This part makes a toy robot step: it reaches down a hollow leg, pushes on the table, and draws back. Heights are above the table, y is backward.

- Top: an 8.0 mm disc, 1.2 wide between its flanges, circles with 2 mm radius about a point at y 0, height 84.5.
- A fixed 2.1 mm rod crosses at y 0, height 64.5.
- Openings: 22 x 2.6 in the torso's floor at 54, 18.4 x 1.3 in the foot's top at 7.5, 22 x 2.6 in the sole. Long sides run fore and aft. The part is threaded through them from above.
- The key's stem, 5 across, turns at y -5.5, height 74.5, in the same plane.
- It must come 1 to 2 mm below the sole, push backward, and withdraw fully.
- Load 1.1 N. Children can touch the lower end.
- 32,000 a year; both legs must step alike.

A flat lever does it: its eye rides on the disc and a slot on the rod, so the lower end moves the opposite way, enlarged. The swing is 2 x 64.5 / 20 = 6.5 mm each way.

Eye, slot and tips are cut in one stroke from 0.8 mm DC01, so every strip has the same length. Tips lie 84.0 mm below the eye's centre and come out 1.5 mm at the lowest point.

The eye's 8.3 mm hole has 0.3 mm of play. The slot is 2.3 mm wide and allows 5.0 mm of travel, where the disc needs 4. A pad 5.6 mm wide leaves 1.65 mm on each side of it.

Above the pad the 3 mm shank is set back by 0.8 mm. That leaves about 1.3 mm to the key's stem; a straight shank would leave 0.5. The eye's rim and the slope above the pad come nearest to the stem, at 1.1 mm.

The end is a fork 5.1 mm wide with two blunt pins, which passes all the openings. The strip is tumbled for fingers, and zinc plated.

The part in CadQuery (millimetres):

```python
"""Walking strip. The origin is the eye's centre; x is backward, y up. The eye rides on an eccentric and the slot on the guide rod, so the two pins run round an oval. The shank steps back to clear the key."""

from math import acos, cos, degrees, radians, sin
import cadquery as cq

KEY_Y, KEY_Z = -5.5, 74.5
TENON_D = 2.1
MODULE = 0.4
MAIN_TEETH = 48
PINION_TEETH = 9
FIRST_CENTRES = MODULE * (MAIN_TEETH + PINION_TEETH) / 2
CAM_BEARING = degrees(acos(-KEY_Y / FIRST_CENTRES))  # the camshaft stands over the legs
THROW, ECCENTRIC_D, ECCENTRIC_PLAY = 2, 8, 0.3
STRIP_T = 0.8
STRIP_W = 3
STRIP_EYE_D = 11.6
STRIP_OFFSET = 0.8
STRIP_CORNER_R = 0.5
GUIDE_Z = 64.5
GUIDE_PLAY = 0.2
GUIDE_SPARE = 0.8
GUIDE_PAD_W, GUIDE_PAD_L, PAD_TAPER = 5.6, 10, 2
PIN_Y, PIN_W, PIN_L, PIN_OUT, FORK_H = 1.7, 1.7, 2.4, 1.5, 2.1


def polar(centre, radius, angle):
    return centre[0] + radius * cos(radians(angle)), centre[1] + radius * sin(radians(angle))


ARBOR_AT = (KEY_Y, KEY_Z)
CAM_AT = polar(ARBOR_AT, FIRST_CENTRES, CAM_BEARING)
GUIDE_DROP = CAM_AT[1] - GUIDE_Z
STRIP_L = CAM_AT[1] - THROW + PIN_OUT  # from the eye to the tips of the pins
FORK_W = 2 * PIN_Y + PIN_W

w, pad, fork = STRIP_W / 2, GUIDE_PAD_W / 2, -STRIP_L + PIN_L
top, bottom = -GUIDE_DROP + GUIDE_PAD_L / 2, -GUIDE_DROP - GUIDE_PAD_L / 2
lower = [(PIN_Y - PIN_W / 2, fork), (PIN_Y - PIN_W / 2, -STRIP_L), (FORK_W / 2, -STRIP_L), (FORK_W / 2, fork + FORK_H), (w, fork + FORK_H), (w, bottom - PAD_TAPER), (pad, bottom), (pad, top)]
upper = [(STRIP_OFFSET + w, top + PAD_TAPER), (STRIP_OFFSET + w, 0), (STRIP_OFFSET - w, 0), (STRIP_OFFSET - w, top + 2 * PAD_TAPER)]

eye = cq.Workplane("XY").circle(STRIP_EYE_D / 2).extrude(STRIP_T / 2, both=True)
bore = cq.Workplane("XY").circle((ECCENTRIC_D + ECCENTRIC_PLAY) / 2).extrude(STRIP_T, both=True)
slot = (
    cq.Workplane("XY")
    .center(0, -GUIDE_DROP)
    .slot2D(2 * THROW + GUIDE_SPARE + TENON_D + GUIDE_PLAY, TENON_D + GUIDE_PLAY, 90)
    .extrude(STRIP_T, both=True)
)

strip = (
    cq.Workplane("XY")
    .polyline(lower + upper + [(-x, y) for x, y in reversed(lower)])
    .close()
    .extrude(STRIP_T / 2, both=True)
    .union(eye)
    .edges("|Z")
    .filter(lambda e: e.Center().y < -1)
    .fillet(STRIP_CORNER_R)
    .cut(bore)
    .cut(slot)
)

result = strip
```
